This shaft carries the turning half of a small outrunner motor on a drone. Heights are from the lower face of the motor's base.

- Two ball bearings with 4 mm bores sit at 0 to 4 and 15 to 19 mm. The shaft must slide through both by hand, so that a wave washer can preload them.
- The rotor's bell grips it from 21 to 26 mm, in a bore of 3.97 mm.
- Above the bell it centres a propeller adapter, whose pilot bore is 4.05 mm wide and ends at 28.4 mm.
- Below the lower bearing come a 0.3 mm shim and a DIN 6799 3.2 clip, 0.6 mm thick, which hold the rotor against 14 N of upward thrust. There are 3 mm free below the base.
- Drive torque goes from the bell straight to the propeller.
- Dry, dusty air. 8,000 a year.

One diameter has to slide in two places and grip in a third. At 3.99 mm the shaft is 0.01 mm loose in the bearings and 0.02 mm tight in the bell, so it can be ground in one pass with no steps.

The inner rings are not gripped and could creep, so the surface should be hard. I turn the shaft from 420 stainless, harden it to 50 HRC and then grind it. This steel also resists rust without a coating, which would spoil the fits.

It is 30 mm long, from 2 mm below the base to 28 mm above it. The upper end stands 2 mm out of the bell to centre the adapter, and stops 0.4 mm short of the bottom of its bore. The clip's groove is 3.2 mm in diameter and 0.7 mm wide. Its flank takes 14 N on about 3.3 mm², some 4 MPa. Both ends have 0.3 mm chamfers to lead them in.

CAD program (build123d, mm):

```python
"""Motor shaft."""

from build123d import *

BEARING_BORE_D = 4
SHAFT_FROM = -2
SHAFT_TO = 28
SHAFT_PLAY = 0.01
SHAFT_D = BEARING_BORE_D - SHAFT_PLAY
SHIM_T = 0.3
CLIP_GROOVE_D = 3.2
CLIP_T = 0.6
CLIP_GROOVE_W = 0.7
CLIP_GROOVE = -SHIM_T - CLIP_T - 0.02  # the flank that the clip bears on
LEAD_IN = 0.3


def outline(points, radius=0):
    """A polygon, with its corners rounded."""
    area = sum(a[0] * b[1] - a[1] * b[0] for a, b in zip(points, points[1:] + points[:1]))
    with BuildSketch() as sketch:
        Polygon(*(points if area > 0 else points[::-1]), align=None)
        if radius:
            fillet(sketch.vertices(), radius)
    return sketch.sketch


def turned(profile):
    """A half section of (diameter, z) corners, to be revolved about z."""
    return Plane.XZ * outline([(d / 2, z) for d, z in profile])


bore = 0

end, low, high = SHAFT_D - 2 * LEAD_IN, CLIP_GROOVE, CLIP_GROOVE + CLIP_GROOVE_W
with BuildPart() as part:
    revolve(turned([(bore, SHAFT_FROM), (end, SHAFT_FROM), (SHAFT_D, SHAFT_FROM + LEAD_IN), (SHAFT_D, low), (CLIP_GROOVE_D, low), (CLIP_GROOVE_D, high), (SHAFT_D, high),
                    (SHAFT_D, SHAFT_TO - LEAD_IN), (end, SHAFT_TO), (bore, SHAFT_TO)]), Axis.Z)

result = part.part
```
